The glass bandage round a rotor's magnets ends in a raw edge that could fray and lift at 3,000 rpm. Design the piece that traps this edge; each rotor has two, so 10,000 a year.

The bandage ends on the rim of an aluminium end plate. There it measures 65.4 mm outside and lies straight for 4 mm. Its edge stops 1 mm short of the rim's end face. The rim is hollow, 60 mm inside, and that opening must stay free for balancing putty and screws.

When the rotor is fitted it slides through the stator's 68 mm bore, and needs at least 0.3 mm of air on each side. No more than 1.5 mm may be added beyond the rim's end. The place warms to about 120 °C. Nothing may rely on glue alone.

Between the bandage at 65.4 and a 68 bore there is room for only a thin ring. I make it 67.2 outside, which leaves 0.4 of air a side, and 65.3 inside, so the wall is 0.95.

The 0.1 of shrink holds it without glue. At worst it stretches the ring by 0.1/65.3, or 107 MPa in aluminium, well below what 6061-T6 stands. Warming it by 100 K opens it by 0.15, enough to slip it on. The same metal as the end plate means that both grow alike and the grip stays when hot.

The ring is 5 mm long over the rim, so it covers the whole straight part of the bandage and its edge. A lip 1 mm thick turns inward behind the rim to 60 mm. It stops the ring at its place, closes off the raw edge and leaves the cup open. A slim chamfer at the mouth keeps it from scraping the glass.

It is turned from tube and parted off.

CAD program (CadQuery, mm):

```python
"""Bandage ring."""

import cadquery as cq

PLATE_RIM_D = 64.6
PLATE_CUP_D = 60
BANDAGE_T, RING_D, RING_L, RING_LIP, RING_SHRINK = 0.4, 67.2, 5, 1, 0.1

RING_BORE = PLATE_RIM_D + 2 * BANDAGE_T - RING_SHRINK
RING_OUTSIDE = [(RING_D / 2 - 0.2, 0), (RING_D / 2, 0.2), (RING_D / 2, RING_L + RING_LIP)]
RING_INSIDE = [(RING_BORE / 2 + 0.3, 0), (RING_BORE / 2, 0.6), (RING_BORE / 2, RING_L), (PLATE_CUP_D / 2, RING_L), (PLATE_CUP_D / 2, RING_L + RING_LIP)]

ring = (
    cq.Workplane("XZ")
    .polyline(RING_OUTSIDE + RING_INSIDE[::-1])
    .close()
    .revolve(360, (0, 0), (0, 1))
)

result = ring
```
